- The main key on top of a toy's head: it starts a drawing, and a child who can't read must recognise it.
- Datum: top of a switch plunger, 3.5 mm across, on the key's axis. The switch closes after 0.25 mm at 1.6 N.
- Head: a 20.6 mm round hole. The crown's underside is 3.9 mm up and its outside 8 mm up.
- Two fixed ledges, 1.8 mm wide, stand in front and behind. They begin 10.35 mm from the axis, with their tops 1.6 mm up. They are there to take hard pushes off the switch. Behind each, 11.8 mm from the axis, a wall as wide as the ledge rises to the crown.
- A smaller key stands on the left and another on the right. Their flanges begin 11.9 mm from this key's axis, are 17 mm long from front to back, and reach from 0.1 to 3.5 mm up. These keys can themselves turn by about 10°.
- The key goes in from inside, as the head is closed round it, and must not turn far or fall out.
- 50,000 a year.

A push has to close the switch and then end on the ledges. The flange's underside is therefore 2.2 mm up. It meets the ledges after 0.6 mm, which is 0.35 mm beyond the switch's travel, so the board under the switch bends by that much first.

The flange is 23 mm square and 1.3 mm thick. It can't pass the round hole, and it leaves 0.4 mm of play under the crown, so the key never holds the switch down. Its flat sides lie 0.3 mm from the walls behind the ledges, which by itself lets it turn by about 9° at most. The side keys' flanges, 0.4 mm from its other two sides, would stop it within 4° if they stood still, but they turn along with it, so the limit stays 9°.

I mould the key in ABS as a hollow cap, 20 mm across, with 1.3 mm sides and a 1.6 mm top. A 2.6 mm stem in the middle rests on the plunger. The top is domed to a 60 mm radius and reaches 9 mm up, 1 mm proud of the head, where a small finger finds it.

A pencil with a wavy line is sunk 0.3 mm into the top. It comes from the mould, so there is no print to wear off.

The part in CadQuery (millimetres):

```python
"""Draw button."""

import math
import cadquery as cq

draft = 0.7
slope = math.tan(math.radians(draft))
board_thick = 1.6
crown_z, crown_flat = 155.2, 11.7
d = 20
button_top = 160.3
button_crown = 60
button_flange = 1.5
button_float = 0.4
key_board_z = 144.7
plunger_top = 5
key_top = key_board_z + board_thick
button_z = key_top + plunger_top


def peg(root, tip, d):
    """A boss or a cored hole, d across at its tip and wider toward its root by the draft."""
    run = cq.Vector(*tip) - cq.Vector(*root)
    cone = cq.Solid.makeCone(d / 2 + run.Length * slope, d / 2, run.Length, cq.Vector(*root), run)
    return cq.Workplane(obj=cone)


def ceiling(z):
    """All below the crown's underside, which keeps the buttons' flanges in."""
    eaves = z - 60 * slope
    return (
        cq.Workplane("YZ")
        .polyline([(-60, 0), (60, 0), (60, eaves), (0, z), (-60, eaves)])
        .close()
        .extrude(crown_flat, both=True)
    )


def stroke(sketch, points, wide=0.7):
    for (ax, ay), (bx, by) in zip(points, points[1:]):
        length = math.hypot(bx - ax, by - ay)
        angle = math.degrees(math.atan2(by - ay, bx - ax))
        sketch = sketch.push([((ax + bx) / 2, (ay + by) / 2)]).slot(length, wide, angle).reset()
    return sketch


flange = d / 2 + button_flange
top = button_top - button_z
centre = (0, 0, top - button_crown)
flange_z = crown_z - button_float - 1.3 - button_z


def capped(across, sunk):
    crown = cq.Workplane("XZ", origin=centre).sphere(button_crown - sunk)
    return peg((0, 0, flange_z), (0, 0, top + 2), across - 0.2).intersect(crown)


symbol = cq.Sketch()
symbol = stroke(symbol, [(-3.6, -2.6), (-3.3, 0.2), (2.6, 6.4), (4.6, 4.6), (-1.2, -1.6), (-3.6, -2.6)])
symbol = stroke(symbol, [(-2, -4), (0.4, -3.2), (1.4, -4.2), (3.4, -3), (5.2, -4)])
symbol = symbol.clean()

engraving = (
    cq.Workplane("XY", origin=(0, 0, top - 3))
    .placeSketch(symbol)
    .extrude(5)
    .cut(capped(d, 0.3))
)

brim = (
    cq.Workplane("XY", origin=(0, 0, flange_z))
    .placeSketch(cq.Sketch().rect(2 * flange, 2 * flange).vertices().fillet(2).reset())
    .extrude(5, taper=draft)
    .intersect(ceiling(crown_z - button_float - button_z))
)

key = (
    capped(d, 0)
    .edges(">Z")
    .fillet(0.5)
    .union(brim)
    .cut(capped(d - 2.6, 1.6))
    .union(peg((0, 0, top - 1), (0, 0, 0), 2.6))
    .cut(engraving)
)

result = key
```
